To set a panel rest, we pack it out from the steel leg behind it. This is the coarse leaf of the pack and has to add 2 mm.

Leg and rest block are both 30 mm high. From the inner bolt, at mid-height, the block starts 19 mm inwards and both carry on past 60 mm outwards. Two M8 bolts pass through at 0 and 23 mm outwards, and two 6 mm dowels at 11 mm inwards and 36 mm outwards. The dowels alone position the block. The panel pushes with up to 739 N, as far out as 56 mm. The clamp works over a robot cell with weld spatter, where a lost leaf is not acceptable. We need 24 a year.

The leaf only has to be flat, 2 mm thick and impossible to lose. Slots open to one edge would let it slide out with the bolts just loosened, but a loose bolt could then drop it into the cell. All four holes are closed, and the rest has to come off to change it.

It is 75 x 30 mm, from the block's inner end to the farthest point of the push, so the load always has metal behind it. The bolt holes are 9 mm. The dowel holes are 6.6 mm, so the leaf never competes with the dowels over the block's position.

Stainless 304 sheet already has the thickness and needs no coating that would add to it. The outline and holes are laser cut in one go, and tumbling takes off the burrs that would hold the faces apart.

The model, in FreeCAD:

```python
"""Rest shim thick.

X points inwards, with the inner bolt at X = -8. Y = 0 is mid-height.
"""

import FreeCAD as App
import Part
from FreeCAD import Vector

CLEAR = {5: 5.5, 6: 6.6, 8: 9, 10: 11}  # ISO 273, medium
BRACKET_H = 30
REST_FAR = 11
REST_SHIM_NEAR = -64
REST_BOLT_YS = (-8, -31)
REST_DOWEL_YS = (3, -44)
LEAVES = (2, 0.5, 0.25, 0.25)  # a shim pack, 3 thick as built
thickness = LEAVES[0]

shim = Part.makeBox(REST_FAR - REST_SHIM_NEAR, BRACKET_H, thickness,
                    Vector(REST_SHIM_NEAR, -BRACKET_H / 2, 0))
for places, d in ((REST_BOLT_YS, CLEAR[8]), (REST_DOWEL_YS, CLEAR[6])):
    for y in places:
        shim = shim.cut(Part.makeCylinder(d / 2, thickness + 2, Vector(y, 0, -1)))

result = shim
Part.show(result)
```
